A racing drone's propeller needs a bumper that keeps light touches off its blades. The craft also stands on these bumpers while no battery is fitted.

Datum: the rotor axis and the underside of the arm, heights upward.

- The arm ends in a disc 20.5 mm across and 3 mm thick with a 5.5 mm centre hole. The motor's shaft turns in this hole; its lower end is 1.5 mm up. The arm itself, 11.5 mm wide, leaves at 45 degrees to the screw axes.
- Four M2 screws on a 12 mm circle come from below, through this part and the arm, into 2 mm of thread in the motor. They reach 6.7 mm from under a 5 mm washer; washer and head are 1.9 mm high.
- Blade tips sweep a radius of 38 mm, 21 to 25 mm up.
- The pod's wall comes within 41.8 mm of the axis.
- The floor is 4 mm below the datum.

A push of 5 N anywhere on the rim must not reach the blades. Keep it light; it flies. 12,000 a year.

The rim must fit between blades at 38 mm and a pod wall at 41.8 mm. Its crown has an outside radius of 41.7 mm and is 1.2 mm thick, which leaves about 2 mm to the tips. Polycarbonate suits a part that must bend and come back, and 12,000 a year pays for a mould.

The band leans outward, so it draws from the mould. It is 6.7 mm deep between spokes and 10.4 mm at each of the four, where the load enters. An estimated 5.5 N between spokes closes the gap, which a test must confirm.

The spokes stand in line with the screws, 45 degrees from the arm, so their legs rise past it. The hub is 2.5 mm thick, with pockets that leave 1.8 mm under the washers, so the screws fill the motor's thread. A 5.4 mm pilot centres the ring. Toes 1.5 mm high hold the screw heads 0.3 mm off the floor.

CAD program (CadQuery, mm):

```python
"""Guard. A light bumper: about 5.5 N between two spokes, or 12 N at one, close the 2 mm to the blade tips. A hard knock stops the rotor. z = 0 is the floor; the brief's datum, the underside of the arm, is at z = 4."""

from math import atan, cos, degrees, hypot, radians, sin, tan
import cadquery as cq

PLATE_Z = 4
MOTOR_PCD, CLIP_RELIEF_D = 12, 5.5  # 1306 motor foot, four M2
M2_CLEAR = 2.2
RING_R, RING_T, RING_LEAN, RING_LEAN_INSIDE = 41.7, 1.2, 3.5, 7.5  # the band thickens downward from its crown
RING_TOP, BAND_BOTTOM, LOBE_BOTTOM = 30, 23.3, 19.6
LOBE_FLAT, LOBE_SPAN = 6, 20  # degrees to each side of a spoke
GUARD_HUB_R, GUARD_HUB_T = 11, 2.5
HUB_WINDOW_D, HUB_WINDOW_R = 4, 7.8  # lighten the hub between the spokes
SPOTFACE_D, SCREW_LAND = 5.3, 1.8
PILOT_D, PILOT_BORE, PILOT_H = CLIP_RELIEF_D - 0.1, 3, 1  # centres the guard in the arm's relief
SPOKE_W, SPOKE_H, SPOKE_DRAFT, SPOKE_FLARE, SPOKE_EDGE = 3.1, 2.7, 0.8, 1.6, 0.7
LEG_INSIDE, LEG_OUTSIDE = 10.6, 14
KNEE_TOP, KNEE_UNDER = (12.6, 10.6), (15.9, 8.2)
TOE_R, TOE_L, TOE_W, TOE_DRAFT = 11, 3.8, 2.4, 6


def polar(r, angle):
    return r * cos(radians(angle)), r * sin(radians(angle))


def ring_at(z, inside=False):
    """The radius of the guard's band, which leans outward."""
    return RING_R - RING_T * inside - (RING_TOP - RING_T / 2 - z) * tan(radians(RING_LEAN_INSIDE if inside else RING_LEAN))


GUARD_HUB_Z = PLATE_Z - GUARD_HUB_T
SPOKE_UNDERSIDE = [(LEG_OUTSIDE, GUARD_HUB_Z), KNEE_UNDER, (ring_at(LOBE_BOTTOM, True), LOBE_BOTTOM)]

crown = RING_TOP - RING_T / 2
flat, span = (RING_R * sin(radians(45 - a)) for a in (LOBE_FLAT, LOBE_SPAN))
run = (flat - span) / (BAND_BOTTOM - LOBE_BOTTOM)
root = ring_at(LOBE_BOTTOM, True) + RING_T / 2

# spokes: a revolved outline, trimmed to a drafted cross
outline = [
    (LEG_INSIDE - 2, GUARD_HUB_Z),
    *SPOKE_UNDERSIDE,
    (root, LOBE_BOTTOM),
    (root, LOBE_BOTTOM + SPOKE_H),
    KNEE_TOP,
    (LEG_INSIDE, PLATE_Z),
    (LEG_INSIDE - 2, PLATE_Z),
]
profile = (
    cq.Sketch()
    .polygon(outline + outline[:1])
    .vertices(cq.selectors.NearestToPointSelector((*KNEE_TOP, 0)))
    .fillet(1)
)

flare = [(root - SPOKE_FLARE, SPOKE_W / 2), (root, SPOKE_W / 2 + SPOKE_FLARE), (RING_R, SPOKE_W / 2 + SPOKE_FLARE)]
spoke = [(x, -y) for x, y in flare] + flare[::-1] + [(SPOKE_W / 2, SPOKE_W / 2)]
corners = [polar(hypot(x, y), degrees(atan(y / x)) + turn) for turn in range(0, 360, 90) for x, y in spoke]
cross = (
    cq.Sketch()
    .polygon(corners + corners[:1])
    .vertices()
    .filter(lambda v: SPOKE_W < hypot(v.X, v.Y) < root)  # where the flares begin
    .fillet(3)
)

guard = (
    cq.Workplane("XZ")
    .placeSketch(profile)
    .revolve(360, (0, 0, 0), (0, 1, 0))
    .intersect(
        cq.Workplane("XY", origin=(0, 0, GUARD_HUB_Z))
        .placeSketch(cross)
        .extrude(BAND_BOTTOM, taper=SPOKE_DRAFT)
    )
)
guard = (
    guard.faces()
    .filter(lambda f: f.geomType() != "PLANE" and f.normalAt().z > 0.1)
    .edges("not %CIRCLE")
    .fillet(SPOKE_EDGE)
)

# band
band = (
    cq.Workplane("XZ")
    .moveTo(ring_at(crown, True), crown)
    .lineTo(ring_at(LOBE_BOTTOM, True), LOBE_BOTTOM)
    .lineTo(ring_at(LOBE_BOTTOM), LOBE_BOTTOM)
    .lineTo(RING_R, crown)
    .threePointArc((RING_R - RING_T / 2, RING_TOP), (ring_at(crown, True), crown))
    .close()
    .revolve(360, (0, 0, 0), (0, 1, 0))
)
guard = guard.union(band)

# scallops between the lobes, clear of the spokes
arch = (
    cq.Sketch()
    .polygon([
        (flat + run, LOBE_BOTTOM - 1),
        (span, BAND_BOTTOM),
        (-span, BAND_BOTTOM),
        (-flat - run, LOBE_BOTTOM - 1),
        (flat + run, LOBE_BOTTOM - 1),
    ])
    .vertices(">Y")
    .fillet(12)
)
scallop = (
    cq.Workplane("XZ")
    .placeSketch(arch)
    .extrude(2 * RING_R, both=True)
    .cut(cq.Workplane("XY").circle(ring_at(LOBE_BOTTOM, True) - 0.2).extrude(RING_TOP))
)
for angle in (45, -45):
    guard = guard.cut(scallop.rotate((0, 0, 0), (0, 0, 1), angle))

# hub
hub = (
    cq.Workplane("XY", origin=(0, 0, GUARD_HUB_Z))
    .circle(GUARD_HUB_R)
    .polarArray(HUB_WINDOW_R, 45, 360, 4)
    .circle(HUB_WINDOW_D / 2)
    .extrude(GUARD_HUB_T)
)
pilot = (
    cq.Workplane("XY", origin=(0, 0, PLATE_Z))
    .circle(PILOT_D / 2)
    .extrude(PILOT_H)
    .edges(">Z")
    .chamfer(0.3)
)
bore = cq.Solid.makeCone(
    PILOT_BORE / 2 - 0.1, PILOT_BORE / 2, PLATE_Z + PILOT_H - GUARD_HUB_Z, cq.Vector(0, 0, GUARD_HUB_Z)
)
guard = (
    guard.union(hub)
    .union(pilot)
    .cut(bore)
    .faces("<Z")
    .workplane(origin=(0, 0, GUARD_HUB_Z))
    .polarArray(MOTOR_PCD / 2, 0, 360, 4)
    .cboreHole(M2_CLEAR, SPOTFACE_D, GUARD_HUB_T - SCREW_LAND)
)

# toes
toes = cq.Sketch().parray(TOE_R, 0, 360, 4).rect(TOE_L, TOE_W).reset().vertices().fillet(0.6)
guard = guard.union(
    cq.Workplane("XY", origin=(0, 0, GUARD_HUB_Z)).placeSketch(toes).extrude(-GUARD_HUB_Z, taper=TOE_DRAFT)
)

result = guard
```
